Along each side of a drone's fuselage the two half shells meet at mid-height on thin backing straps. A rail is wanted that stiffens these straps from inside and takes the screws of the payload bay. It runs between frame faces at y 364.5 and −435.3, measured along the fuselage from the wing, and passes two frames at y 100.5 and −172.5 that can be notched for it. The straps' inner faces lie 2.9 mm inside a skin whose half width is 57 at the rear, 106 at y 60 and about 78 at the front. Tee nuts with a 5.5 mm barrel sit at x 78, y 85 and −157; each M4 screw pulls down with up to 39 N. The barrels are 5 mm long, so a 3 mm plywood pad is glued on top of the rail under each nut's flange. The pad's tab, 8 mm wide, stands in the nearer of the two notched frames, whose face is 14 mm from the screw. Two rails go into each of 100 aircraft a year.

The rail has to follow a curved wall for 800 mm while staying flat in height. Cut from 3 mm plywood on a laser, it takes the curve in its outline and needs no bending. It is symmetric about its own plane, so the same piece turned over serves the other side.

A width of 9 mm stiffens the thin strap and leaves the fuselage open for packs and leads. Only at the screws does it widen, into lugs 18 mm long that reach in round each nut. At the front screw the nut's middle lies 16 mm in from the rail's inner edge. 39 N there would bend an 18 x 3 mm section to 39 × 16 / 27 = 23 MPa. The face grain runs along the rail, so the lug bends across it, where three-ply birch bears only about 10 MPa; the load would also prise the rail's glued edge off the strap. The lug therefore must not carry the bay alone. The pad's tab takes the load into the frame: its 8 x 3 mm section sees 39 × 14 / 12 = 46 MPa, and birch plywood bears about 60 along its face grain, so the pads must be cut with that grain toward the frame.

The nut holes are 5.6 mm, just clear of the barrel. The outer edge leaves 0.12 mm to the strap for glue.

CAD program (FreeCAD, mm):

```python
"""Seam rail. Runs along the middle of the seam's straps, stiffens them, and takes the payload bay's screws."""

import math
import FreeCAD as App
import Part
from FreeCAD import Vector

GLUE = 0.12
PASTE = 0.8
SEAM = 0.5  # gap round a hatch or a panel that comes off
PLY = 3  # ribs, frames and floors
NOSE, CONE_SEAM, TAIL_END = 457, -438, -815
HULL_ROWS = [  # y, half width, height above the axis, depth below it, fullness above, fullness below
    (NOSE, 0, 0, 0, 2.1, 2.2),
    (436, 44, 40, 29, 2.1, 2.4),
    (397, 68, 65, 44, 2.2, 2.5),
    (328, 87, 88, 55, 2.2, 2.7),
    (250, 98, 100, 63, 2.2, 2.7),
    (160, 105, 106, 70, 2.2, 2.7),
    (60, 106, 105, 74, 2.2, 2.7),
    (-60, 103, 97, 77, 2.2, 2.7),
    (-180, 93, 85, 77, 2.2, 2.7),
    (-300, 78, 72, 73, 2.2, 2.7),
    (CONE_SEAM, 57, 58, 59, 2.2, 2.5),
    (-600, 37, 42, 40, 2.1, 2.1),
    (-720, 29, 32, 30, 2, 2),
    (TAIL_END, 25, 25, 25, 2, 2),
]
HULL_WALL = 1.1
BAY_FRONT = 98
BAY_REAR = -170
NOSE_FRAME = 366
SEAM_FRAME = CONE_SEAM - SEAM / 2 + PLY / 2
RAIL_WIDTH = 9
HULL_STRAP = (24, 1)
RAIL_GAP = PASTE + HULL_STRAP[1] + GLUE
TEE_NUT = (5.5, 5, 15, 1)  # M4 x 6: barrel and its length, flange and its thickness
BAY_SCREW_X = 78
BAY_SCREW_YS = (BAY_FRONT - 13, BAY_REAR + 13)


def between(a, b, share):
    return a + (b - a) * share


def through(xs, values, x):
    """The value at x of a smooth curve through a table."""
    k = min(max(sum(known <= x for known in xs) - 1, 0), len(xs) - 2)

    def slope(i):
        j = min(max(i, 1), len(xs) - 2)
        before, after = ((values[n + 1] - values[n]) / (xs[n + 1] - xs[n]) for n in (j - 1, j))
        return before + (after - before) * (2 * xs[i] - xs[j - 1] - xs[j]) / (xs[j + 1] - xs[j - 1])

    step = xs[k + 1] - xs[k]
    t = (x - xs[k]) / step
    return (1 + 2 * t) * (1 - t) ** 2 * values[k] + t * t * (3 - 2 * t) * values[k + 1] + step * t * (1 - t) * ((1 - t) * slope(k) - t * slope(k + 1))


def ring(*runs):
    """A closed outline: a spline through each run of points, and a line from each run to the next."""
    runs, edges = [[Vector(x, y, 0) for x, y in run] for run in runs], []
    for run, following in zip(runs, runs[1:] + runs[:1]):
        curve = Part.BSplineCurve()
        curve.interpolate(Points=run, Parameters=[float(k) for k in range(len(run))])
        edges.append(curve.toShape())
        edges.append(Part.LineSegment(run[-1], following[0]).toShape())
    return Part.Wire(edges)


def hull_row(y, inset=0):
    """Half width, height, depth and the two fullnesses of the fuselage at y, so far inside its skin."""
    roots, columns = [math.sqrt(NOSE - row[0]) for row in HULL_ROWS], list(zip(*HULL_ROWS))

    def size(k, at):
        return through(roots, columns[k], math.sqrt(max(NOSE - at, 0)))

    leans = [math.radians(a) for a in range(-20, 91, 2)] if inset > 0 else [0]
    return (*(min(size(k, y + inset * math.sin(a)) - inset * math.cos(a) for a in leans) for k in (1, 2, 3)), size(4, y), size(5, y))


def hull_width(y, z, inset=0):
    half, top, bottom, above, below = hull_row(y, inset)
    high, power = (top, above) if z >= 0 else (bottom, below)
    return half * max(1 - (abs(z) / high) ** power, 0) ** (1 / power)


def hull_edge(y0, y1, z, gap=PASTE, wall=HULL_WALL):
    """Points (x, y) along the right wall for a level plate whose middle is at z."""
    return [(min(hull_width(y, z + dz, wall + gap) for dz in (-PLY / 2, PLY / 2)), y) for y in (between(y0, y1, k / 16) for k in range(17))]


def screw_pad(y):
    """A round-ended pad that reaches from a bay screw into the rail."""
    end = hull_width(y, 0, 5)
    z = -PLY / 2
    arc = Part.Arc(Vector(BAY_SCREW_X, y + 9, z), Vector(BAY_SCREW_X - 9, y, z), Vector(BAY_SCREW_X, y - 9, z))
    sides = Part.makePolygon([
        Vector(BAY_SCREW_X, y - 9, z),
        Vector(end, y - 9, z),
        Vector(end, y + 9, z),
        Vector(BAY_SCREW_X, y + 9, z),
    ])
    return Part.Face(Part.Wire([arc.toShape(), *sides.Edges])).extrude(Vector(0, 0, PLY))


edge = hull_edge(SEAM_FRAME + PLY / 2 + 0.05, NOSE_FRAME - PLY / 2 - 0.05, 0, RAIL_GAP)
profile = Part.Face(ring(edge, [(x - RAIL_WIDTH, y) for x, y in edge[::-1]]))
upper = profile.extrude(Vector(0, 0, PLY / 2))
lower = profile.extrude(Vector(0, 0, -PLY / 2))
rail = upper.fuse([lower, *(screw_pad(y) for y in BAY_SCREW_YS)]).removeSplitter()
for y in BAY_SCREW_YS:
    rail = rail.cut(Part.makeCylinder(TEE_NUT[0] / 2 + 0.05, PLY, Vector(BAY_SCREW_X, y, -PLY / 2)))

result = rail
Part.show(result)
```
